Please design the right-hand spool of a cord winch, 200 a year. The cord is braided, 1.8 thick, and winds left-handed at a radius of 17.5. It pulls up to 490 N, works over 237 mm, and keeps at least one turn on. It may go slack.

z = 0 is the chassis' rear face; the spool lies in front, at negative z.
- The output shaft, 17 across, ends at z = -12.6. It has four M3 threads on radius 5.3, at 45, 135, 225 and 315 degrees, and two 3 mm dowels on radius 5.6, at 0 and 180 degrees, 1.8 proud.
- A fixed bearing nose, 29.5 across, surrounds the shaft and ends at z = -11, flush with the bearing. The bearing's inner ring must keep the shaft from moving back.
- A guard of 37.6 bore surrounds the spool. The cord leaves through it toward z = -10.
- The chassis' front face is at z = -2.28.
- The pack's back plate lies in front of the spool, its inner face at z = -19.5.

Slack cord must not cross itself, so the turns lie in a helical groove, 2.2 lead and 0.9 deep. The lands are 35 across and leave 1.3 under the guard, less than the cord's 1.8. The stroke takes 237 / 110 = 2.2 turns; the groove holds about four at full depth.

To keep the pull close to the bearing, the spool is a cup of 30.3 bore that runs back over the nose to z = -5. That leaves 1.45 of wall under the groove.

A 2 mm web bolts to the shaft's end. The torque is 490 x 0.0175 = 8.6 Nm, or 766 N on each dowel if the screws' friction is ignored. Past the dowel's chamfer of 0.5, that presses on the web with 766 / (3 x 1.3) = 196 MPa, within 6061-T6. A land 19.5 across stops 0.15 short of the bearing's inner ring and holds the shaft forward.

The front recess, 26 across and 3.4 deep, hides the screw heads and the cord's knot. The part is turned, with the groove cut like a thread, then hard anodised against wear. The shaft's bore and the dowel holes are plugged meanwhile: a coat 0.05 thick would narrow them by as much, and they have only 0.04 and 0.03 of play.

The model, in build123d:

```python
"""Tendon spool."""

import functools
import math
from build123d import *

M3_CLEAR = 3.4
CHAMFER = 0.3
TENDON_D = 1.8
OUTPUT_BEARING = (17, 26, 5)
NOSE_D = 29.5
NOSE_Z = -11
CARRIER_COLLAR = 19.5
CARRIER_NOSE = -12.6
SPOOL_D, SPOOL_Z, SPOOL_W = 35, -18, 13  # across the tendon's middle, and across the groove's lands
GROOVE_LEAD, GROOVE_ROOT, GROOVE_ANGLE = 2.2, 1.3, 40  # the root's width, and the angle between the flanks
SPOOL_RECESS, SPOOL_SCREW_R, SPOOL_SCREW_ANGLES, KNOT_HOLE, KNOT_Z = (26, 3.4), 5.3, (45, 135, 225, 315), 1.9, -16.1
SPOOL_DOWEL = (3, 8)
DOWEL_R = 5.6
DOWEL_ANGLES = (0, 180)
DOWEL_PLAY = 0.03
GUARD_TURN = 12


def polar(r, degrees):
    return (r * math.cos(math.radians(degrees)), r * math.sin(math.radians(degrees)))


def half_section(points):
    """The face to revolve about z, from (radius, z) corners."""
    return Face(Wire.make_polygon([(r, 0, z) for r, z in points]))


def rod(d, z0, z1, at=Location()):
    return Solid.make_cylinder(d / 2, z1 - z0, Plane(at * Pos(0, 0, z0)))


C = CHAMFER
SPOOL_CORE, SPOOL_PILOT, KNOT_ANGLE = (SPOOL_D - TENDON_D) / 2, OUTPUT_BEARING[0] + 0.04, 90 + GUARD_TURN
SPOOL_CUP_D, SPOOL_CUP_Z = NOSE_D + 0.8, NOSE_Z - 0.5
SPOOL_LAND_D, SPOOL_LAND_Z = CARRIER_COLLAR, NOSE_Z - 0.15  # the land shuts the front bearing's inner ring in on the output shaft
SPOOL_BEVEL, KNOT_WAY = 1, Pos(0, 0, KNOT_Z) * Rot(0, 0, KNOT_ANGLE) * Rot(0, 90, 0)  # the bevel goes under the groove's root, where that runs out


def coil(section, turns):
    """A section in the xz plane, swept along the groove from the knot's hole on: it winds left-handed, as on the right spool."""
    path = Edge.make_helix(GROOVE_LEAD, turns * GROOVE_LEAD, SPOOL_D / 2, lefthand=True)
    return Solid.sweep(section, path, is_frenet=True).moved(Pos(0, 0, KNOT_Z) * Rot(0, 0, KNOT_ANGLE))


def groove_turn():
    """One turn of the groove, with the knot's hole in its middle."""
    out, root = SPOOL_D / 2 + 0.1, GROOVE_ROOT / 2
    mouth = root + (out - SPOOL_CORE) * math.tan(math.radians(GROOVE_ANGLE / 2))
    return coil(half_section([(SPOOL_CORE, -root), (out, -mouth), (out, mouth), (SPOOL_CORE, root)]), 1).moved(Pos(0, 0, -GROOVE_LEAD / 2) * Rot(0, 0, 180))


@functools.cache
def make_spool():
    """The right spool: a cup over the front output bearing, so that the tendon pulls close to it. A helical groove lays the turns side by side.
    The knot lies in the recess; tumbling rounds the lands and the mouth of its hole"""
    rim, z0, z1, bevel, floor, cup = SPOOL_D / 2, SPOOL_Z, SPOOL_Z + SPOOL_W, SPOOL_BEVEL, SPOOL_Z + SPOOL_RECESS[1], SPOOL_CUP_D / 2
    with BuildPart() as part:
        revolve(half_section([(0, floor), (SPOOL_RECESS[0] / 2, floor), (SPOOL_RECESS[0] / 2, z0 + C), (SPOOL_RECESS[0] / 2 + C, z0), (rim - bevel, z0), (rim, z0 + bevel),
                              (rim, z1 - bevel), (rim - bevel, z1), (cup + C, z1), (cup, z1 - C), (cup, SPOOL_CUP_Z),
                              (SPOOL_LAND_D / 2, SPOOL_CUP_Z), (SPOOL_LAND_D / 2, SPOOL_LAND_Z), (SPOOL_PILOT / 2 + C, SPOOL_LAND_Z), (SPOOL_PILOT / 2, SPOOL_LAND_Z - C),
                              (SPOOL_PILOT / 2, CARRIER_NOSE), (0, CARRIER_NOSE)]), Axis.Z)
        for k in range(-1, math.ceil(SPOOL_W / GROOVE_LEAD)):
            add(groove_turn().moved(Pos(0, 0, k * GROOVE_LEAD)), mode=Mode.SUBTRACT)
        add([rod(M3_CLEAR, floor, CARRIER_NOSE, Pos(polar(SPOOL_SCREW_R, a))) for a in SPOOL_SCREW_ANGLES], mode=Mode.SUBTRACT)
        add([rod(SPOOL_DOWEL[0] + DOWEL_PLAY, floor, CARRIER_NOSE, Pos(polar(DOWEL_R, a))) for a in DOWEL_ANGLES], mode=Mode.SUBTRACT)
        add(rod(KNOT_HOLE, SPOOL_RECESS[0] / 2 - 2, rim + 1, KNOT_WAY), mode=Mode.SUBTRACT)
    return part.part


result = make_spool()
```
